A drone's tail panel has two thin formed skins over two carbon tubes. Ribs hold the section while the panel is poured full of foam from one end, and stay in it.

Datum: the chord line and the front face of the panel's rear wall; distances run forward.

- Half-thickness between the skins' insides: 7.4 mm at 0, 8.8 at 21, 10.5 at 79, 8.2 at 122, closing at 144.
- Tubes on the chord line: 8 mm across at 21.5, 10 mm at 122.5.
- A cable conduit, 8 mm across, passes at 75.4, set 1.2 mm toward the inner skin.
- Foam must flow past every rib while air escapes beside it.
- A panel carries 35 N at full deflection.
- 1,600 a year, all alike.

Three tubes and two flow paths have to share a section 21 mm thick. The load is small, so the rib can be mostly holes, as long as it holds the skins true until the foam sets. I cut it by laser from 3 mm plywood, which the foam and the skin glue both grip.

The outline leaves 0.12 mm to each skin and stops at 140 mm, where the nose becomes too thin to be worth filling. The tube holes are 0.2 mm over size, for glue.

Two slots of 30 × 11 mm lie 23 mm to either side of the conduit: foam passes one and air leaves by the other. The front one is as long as the conduit and the front tube allow, with about 4 mm of wood left beside each, and the rear one matches it. About 4 mm is left above and below the slots. The conduit's hole is 8.3 mm.

CAD program (CadQuery, mm):

```python
"""Tail rib. x runs forward, and the front face of the panel's rear wall is at x = -1127.5; y = 0 is the chord line, and y points to the outer skin."""

import math
import cadquery as cq

SIDES = (1, -1)
TAIL_LE, TAIL_TE = -983, -1187
TAIL = (10.5, -1048, 0.5, 0.84)  # half thickness, crest, nose and tail exponents
NOSE_FULL, TAIL_FULL = 2.3, 1.9  # fullness ahead of and behind the crest
SINK = 0.5
BLUNT = 0.3
CONDUIT_HOLE = 8.3
BOX_PORT_Z = 8.2
GLUE = 0.12
FIT = 0.1
PLY = 3
TAIL_SPARS = ((-1005, 10), (-1106, 8))
TAIL_SLOT_AT = 23
TAIL_SLOT = (30, 11)
RUDDERVATOR_HINGE = -1138
REAR_SPAR_AT = 9
LINK_L = 78
SERVO_T = 10
FRAME_LAP = 6
SERVO_COVER, SERVO_COVER_AT = (60, 56), (8, 16)


def height(x):
    """How far the mould stands from the chord line, on either side."""
    top, crest, nose, tail = TAIL
    if x > crest:
        return (top + SINK) * max(1 - ((x - crest) / (TAIL_LE - crest)) ** NOSE_FULL, 0) ** nose - SINK
    return (top - BLUNT) * max(1 - ((crest - x) / (crest - TAIL_TE)) ** TAIL_FULL, 0) ** tail + BLUNT


def level(x, off):
    """The same for a surface that lies `off` outside the mould."""
    return height(x) + off * math.hypot(1, height(x + 0.5) - height(x - 0.5))


def edge_of(inside, a, b):
    """Where between a (inside) and b a test stops being true."""
    for _ in range(30):
        a, b = ((a + b) / 2, b) if inside((a + b) / 2) else (a, (a + b) / 2)
    return a


def on(place, *at):
    return (place * cq.Location(at)).toTuple()[0]


def bay(x):
    """The seat of the servo cover in the lower skin: flat, centred on `x` and resting on the skin's inside."""
    a = SERVO_COVER[0] / 2 + FRAME_LAP
    slope = (height(x - a) - height(x + a)) / (2 * a)
    z = max(-height(x + a * i / 4) - slope * a * i / 4 for i in range(-4, 5)) + FIT
    return cq.Location((x, 0, z)) * cq.Location((0, 0, 0), (0, 1, 0), -math.degrees(math.atan(slope)))


def tail_conduit():
    """Its x and z in a panel."""
    ahead = LINK_L
    for _ in range(4):  # the servo's axis stands one link from the hinge
        seat = bay(RUDDERVATOR_HINGE + ahead + SERVO_COVER_AT[0])
        x, _, z = on(seat, -SERVO_COVER_AT[0], 0, SERVO_T / 2)
        ahead += LINK_L - math.hypot(x - RUDDERVATOR_HINGE, z)
    x, _, z = on(seat, 0, 0, BOX_PORT_Z)
    return x, z


def web_outline(start, end, count=28):
    """Points along the upper edge of the room inside the skins."""
    def fits(u):
        return 2 * level(u, -GLUE) > 7

    middle = (start + end) / 2
    start, end = (u if fits(u) else edge_of(fits, middle, u) for u in (start, end))
    steps = [k / count for k in range(count + 1)]
    us = [start + (end - start) * (0.25 * t + 0.75 * (1 - math.cos(math.pi * t)) / 2) for t in steps]
    return [(u, level(u, -GLUE)) for u in us]


top = web_outline(RUDDERVATOR_HINGE + REAR_SPAR_AT + PLY / 2 + FIT, TAIL_LE + 5)
bottom = [(x, -y) for x, y in reversed(top)]
conduit = tail_conduit()

sketch = (
    cq.Workplane("XY", origin=(0, 0, -PLY / 2))
    .moveTo(*top[0])
    .spline(top[1:], includeCurrent=True)
    .lineTo(*bottom[0])
    .spline(bottom[1:], includeCurrent=True)
    .close()
)
for x, d in TAIL_SPARS:
    sketch = sketch.pushPoints([(x, 0)]).circle(d / 2 + FIT)

result = (
    sketch
    .pushPoints([conduit])
    .circle(CONDUIT_HOLE / 2)
    # The foam is poured through one slot, and the air leaves by the other.
    .pushPoints([(conduit[0] + side * TAIL_SLOT_AT, 0) for side in SIDES])
    .slot2D(*TAIL_SLOT)
    .extrude(PLY)
)
```
